A belt drive stands out of the left side of a robot's upper arm and has to be closed against dust and fingers. In mm from the shoulder axis, x forward and z towards the elbow, the arm's flat rim has a radius of 55 round the elbow axis (0, 262) and 43.5 round (−80, 96), joined behind by a bulge of radius 500 about (371, 9) and in front by a hollow of radius 213 about (184, 66). With their end washers, the motor's shaft at (−67, 128) ends 17 mm outside the rim's plane and the elbow's shaft 15.5 mm, M3 threads lie at (−29.5, 117), (21, 210), (−58, 260), (−104, 150) and (−88, 58), a shoulder cheek fills 78 mm round the shoulder axis, and 400 covers are needed a year.

The motor's shaft end sets the height. With 21 mm over the rim, a 2.5 mm wall and 1 mm of gasket below, the inside reaches 19.5 mm, which leaves about 2 mm over the 17 mm shaft.

I mould it in PC-ABS: a thin shell with a double curve is costly any other way at 400 a year. From the rim a bevelled band rises 13 mm while it moves in only about 5 mm, and from its crease a shallow dome closes the top. All of it leans inwards, so the cover leaves the mould without slides.

The rim follows the arm's kidney outline exactly and so stays clear of the shoulder cheek. At the five threads, notches 7 mm wide let the screw heads down to a 2.5 mm floor. Below each floor a 6 mm foot rests on the casting and stops the foam gasket at 1 mm.

The model, in FreeCAD:

```python
"""Left arm cover.

The origin lies on the shoulder axis, 1 mm outside the plane of the arm's rim. x points forward, y away from the elbow
(the brief's z is -y here), and z out of the arm.
"""

import math
import FreeCAD as App
import Part
from FreeCAD import Vector

ARM = 262
SHELL, COVER_FOOT = 2.5, 6  # wall of a moulded cover, and the foot that each of its screws clamps
GASKET = 1
CLEAR = 3.4
KIDNEY = ((184, 66, -213), (0, ARM, 55), (371, 9, 500), (-80, 96, 43.5))
KIDNEY_SCREWS = ((-29.5, 117), (21, 210), (-58, 260), (-104, 150), (-88, 58))
HIGH = 21
NOTCH = 7  # recess for a screw head


def tangents(circles, inset=0):
    """For each circle of a chain: centre, radius, and the bearings at which the outline meets and leaves it."""
    leave = []
    for (x0, y0, r0), (x1, y1, r1) in zip(circles, (*circles[1:], circles[0])):
        leave.append(math.atan2(y1 - y0, x1 - x0) - math.acos((r0 - r1) / math.hypot(x1 - x0, y1 - y0)))
    chain = []
    for (x, y, r), start, end in zip(circles, (leave[-1], *leave), leave):
        sweep = (end - start) % math.tau if r > 0 else -((start - end) % math.tau)
        chain.append((x, y, r - inset, start, start + sweep))
    return chain


def outline(shape, inset=0, z=0):
    """The closed wire of an outline at height z, moved inward by inset."""
    arcs = [[Vector(x + r * math.cos(a), y + r * math.sin(a), z) for a in (a0, (a0 + a1) / 2, a1)]
            for x, y, r, a0, a1 in tangents(shape, inset)]
    edges = []
    for arc, after in zip(arcs, arcs[1:] + arcs[:1]):
        edges.append(Part.Arc(*arc).toShape())
        edges.append(Part.LineSegment(arc[2], after[0]).toShape())
    return Part.Wire(edges)


DOME = ((0.62, 0.14), (0.8, 0.36), (0.94, 0.65), (1, 1))  # height and inset, as shares of the whole
RIM_BAND = ((0, 0), (0.2, 0.01), DOME[0])  # an arm cover's dome rises from a crease over a bevelled band


def cover_form(wall=0):
    """A cover's outer body on z = 0, or with a wall the room under it."""
    low = -1 if wall else 0
    reach = min(abs(r) for _, _, r in KIDNEY) - 5

    def sections(rows):
        return [outline(KIDNEY, wall + (reach - wall) * inset, low + (HIGH - wall - low) * height)
                for height, inset in rows]

    band = Part.makeLoft(sections(RIM_BAND), True, True)
    dome = Part.makeLoft(sections(DOME), True, False, False, 8)
    return band.fuse(dome)


def screw_slots():
    """The outline round each screw, open to the rim."""
    rim, slots = outline(KIDNEY), []
    for x, y in KIDNEY_SCREWS:
        screw = Vector(x, y, 0)
        nearest = rim.distToShape(Part.Vertex(screw))[1][0][0]
        out = (nearest - screw).normalize() * 8
        slots.append(((x, y, NOTCH / 2), (x + out.x, y + out.y, NOTCH / 2 + 1)))
    return slots


def cover_notches(grow=0):
    """The recess round each screw head; grown, the boss under it."""
    return [Part.makeLoft([outline(slot, -grow, -2 if grow else SHELL), outline(slot, -grow - 0.8, 25)], True, True)
            for slot in screw_slots()]


def cover_feet():
    """They stand on the casting, and set the gasket's squeeze."""
    return [Part.makeCone(COVER_FOOT / 2, COVER_FOOT / 2 + 0.1, GASKET, Vector(x, y, -GASKET))
            for x, y in KIDNEY_SCREWS]


def cover_holes():
    return [Part.makeCylinder(CLEAR / 2, GASKET + SHELL + 1, Vector(x, y, -GASKET)) for x, y in KIDNEY_SCREWS]


def make_left_arm_cover():
    room = cover_form(SHELL).cut(cover_notches(1.8))
    part = cover_form().cut(room)
    part = part.cut(cover_notches())
    part = part.fuse(cover_feet())
    part = part.cut(cover_holes()).removeSplitter()
    return part.mirror(Vector(0, 0, 0), Vector(0, 1, 0))


result = make_left_arm_cover()
Part.show(result)
```
